Design the plate between the reversing valve and the vane motor of a dental handpiece drive. It is the valve's sealing face, leads air to either motor inlet and holds the rear bearing. Heights run from the valve's face towards the motor; angles are seen from the motor.

- Valve: 11.8 mm across, turns on this face under up to 24 N. It feeds at radius 4.1 mm, 30° and 150°, through 2 mm grooves.
- Motor end plate at height 7.7 mm: 2 mm inlets at radius 6.3 mm, same angles.
- Bearing: 7 mm across, 3 mm wide, with a 0.2 mm shim on each side, flush with the end plate.
- End cap: 15.2 mm bore up to 4.5 mm, where its end face supports the plate. Housing bore beyond: 17 mm.
- Passing through: two 1 mm spray lines at radius 6.7 mm, 65° and 115°; exhaust at 270°.
- Key pin: 1.5 mm, radius 7.3 mm, 0°, at 1.3 to 7.3 mm.
- Alignment pin: 1 mm, radius 7 mm, 90°, from 5.3 mm forward.
- Torque 0.045 N m; steam at 135 °C; 5,000 a year.

The valve rubs on this face for the motor's whole life, so the plate is stainless 420, turned, milled, hardened and ground flat.

A 15 mm spigot enters the end cap, and a 16.98 mm disc rests on the cap's end. The bearing seat is 7.01 mm across and 3.4 mm deep, for the bearing and both shims.

The ports must get round that seat. Each is one straight 2 mm hole, slanted by 16° from radius 4.1 to 6.3 mm, which leaves about 0.8 mm of metal beside the seat.

The spray lines pass through notches open to the rim. A closed 1.4 mm hole would leave a skin of 0.1 mm on the spigot. The key pin's slot is open too. A blind 1.1 mm hole takes the alignment pin.

A flat 6 mm from the axis gives the exhaust a channel 2.5 mm deep inside the housing.

The model, in FreeCAD:

```python
"""Valve plate."""

from math import cos, radians, sin

import FreeCAD as App
import Part
from FreeCAD import Vector

CAP_Z = 17.2
HOUSING_Z = 35.6
EDGE = 0.2
SPRAY_ANGLES = (65, 115)                                        # water, chip air
STACK_D = 17
SLEEVE_THREAD = 2.7
RELIEF_W = 0.8
VALVE_FACE_Z = 34.6
PORT_D = 2
PORT_R = 4.1
PORT_ANGLES = (30, 150)
PLATE_L, SPIGOT_D, PLATE_FLAT, NOTCH_W = 7.7, 15, 6, 2
STACK_PLAY = 0.02
INLET_R = 6.3
BEARING_W = 3
SEAT_D = 7.01
SHIM_T = 0.2
PIN_HOLE = 1.1
PIN_R = 7
PIN_SEAT = 2.4
KEY_W = 1.6
KEY_R = 7.3
LINE_R = 6.7
CAP_L = HOUSING_Z - CAP_Z + RELIEF_W + SLEEVE_THREAD
SPIGOT_L = CAP_Z + CAP_L - VALVE_FACE_Z
DISC_D = STACK_D - STACK_PLAY
REAR_SEAT_L = BEARING_W + 2 * SHIM_T


def polar(r, angle):
    return r * cos(radians(angle)), r * sin(radians(angle))


def solid(outline):
    """Revolves an outline of (diameter, z) that is closed along the axis."""
    points = [(0, outline[0][1]), *((d / 2, z) for d, z in outline), (0, outline[-1][1])]
    wire = Part.makePolygon([Vector(x, 0, z) for x, z in points + points[:1]])
    return Part.Face(wire).revolve(Vector(0, 0, 0), Vector(0, 0, 1), 360)


def plain(d, z0, z1, edge=EDGE):
    """Outline of a diameter with a chamfer at each end."""
    return [(d - 2 * edge, z0), (d, z0 + edge), (d, z1 - edge), (d - 2 * edge, z1)]


def slanted(d, start, end):
    """A hole that runs through two points."""
    way = Vector(*end) - Vector(*start)
    mouth = Vector(*start) - way * (0.4 / way.Length)
    return Part.makeCylinder(d / 2, way.Length + 1, mouth, way)


def radial_slot(angle, r0, r1, width):
    w = width / 2
    a, b = Vector(r0, w, 0), Vector(r0, -w, 0)
    c, d = Vector(r1, -w, 0), Vector(r1, w, 0)
    wire = Part.Wire([
        Part.Arc(a, Vector(r0 - w, 0, 0), b).toShape(),
        Part.LineSegment(b, c).toShape(),
        Part.Arc(c, Vector(r1 + w, 0, 0), d).toShape(),
        Part.LineSegment(d, a).toShape(),
    ])
    slot = Part.Face(wire).extrude(Vector(0, 0, PLATE_L))
    return slot.rotated(Vector(0, 0, 0), Vector(0, 0, 1), angle)


PLATE_OUTLINE = [(SPIGOT_D - 2 * EDGE, 0), (SPIGOT_D, EDGE), (SPIGOT_D, SPIGOT_L), *plain(DISC_D, SPIGOT_L, PLATE_L)]
PLATE_BORE = [(SEAT_D, PLATE_L - REAR_SEAT_L), (SEAT_D, PLATE_L - EDGE), (SEAT_D + 2 * EDGE, PLATE_L)]

plate = solid(PLATE_OUTLINE).cut(solid(PLATE_BORE))
for a in PORT_ANGLES:
    plate = plate.cut(slanted(PORT_D, (*polar(PORT_R, a), 0), (*polar(INLET_R, a), PLATE_L)))
for a in SPRAY_ANGLES:
    plate = plate.cut(radial_slot(a, LINE_R, STACK_D / 2, NOTCH_W))
plate = plate.cut(radial_slot(0, KEY_R, STACK_D / 2, KEY_W))

pin_hole = Part.makeCylinder(PIN_HOLE / 2, PIN_SEAT, Vector(0, PIN_R, PLATE_L - PIN_SEAT))
plate = plate.cut(pin_hole)

# Takes off all that lies in front of -PLATE_FLAT
front = Part.makeBox(2 * STACK_D, STACK_D, 4 * PLATE_L, Vector(-STACK_D, -PLATE_FLAT - STACK_D, -2 * PLATE_L))
plate = plate.cut(front)

result = plate.removeSplitter()
Part.show(result)
```
